A robot's wrist has a pair of bevel gears. The pinion runs in a cartridge that is screwed into the platform, and this part between the two sets how deep the teeth mesh.
- Datum: the cartridge's axis
- Cartridge: spigot 33.96, flange 47; the platform's bore is 34
- Four M3 screws on a circle of 41, at 45°, pass through
- Nominal distance between flange and seat: 1.0
- Play wanted at the teeth: 0.08. Pinion cone 11°, pressure angle 20°.
- Machining errors must be taken up at assembly, by up to 0.6 either way
- 300 a year

Moving the pinion by 0.1 along its axis changes the play by 2 × 0.1 × tan 20° × sin 11° = 0.014. That is fine enough to set 0.08 by choosing a thickness. So this is a flat ring, laser-cut from 304 shim stock: 1.0 nominal, kept from 0.4 to 1.6.

Its outside is the flange's 47, so the cartridge is backed over its full width and can't tilt. The bore of 34.3 clears the spigot, which alone centres the cartridge. Four 3.4 holes let the screws clamp straight through the ring. Deburring matters, because a burr would count as thickness.

The part in OpenSCAD (millimetres):

```openscad
// Mesh shim.

$fn = 96;

cartridge_d = 34;
cartridge_flange_d = 47;
cartridge_screw_circle = 41;
cartridge_screw_count = 4;
cartridge_screw_first = 45;
screw_hole = 3.4;

// chosen from 0.4 to 1.6 thick; a tenth moves the play by 0.014, so the range makes up for 0.11 of error between the bores
thickness = 1;
bore = cartridge_d + 0.3;
outside = cartridge_flange_d;

eps = 0.01;

module ring_of(count, circle_d, first = 0) {
    for (k = [0 : count - 1])
        rotate(first + 360 * k / count)
            translate([circle_d / 2, 0])
                children();
}

module round_cap(d, thickness, hole) {
    linear_extrude(thickness)
        difference() {
            circle(d = d);
            ring_of(cartridge_screw_count, cartridge_screw_circle, cartridge_screw_first)
                circle(d = hole);
        }
}

module shim() {
    difference() {
        round_cap(outside, thickness, screw_hole);
        translate([0, 0, -eps])
            cylinder(d = bore, h = thickness + 2 * eps);
    }
}

shim();
```
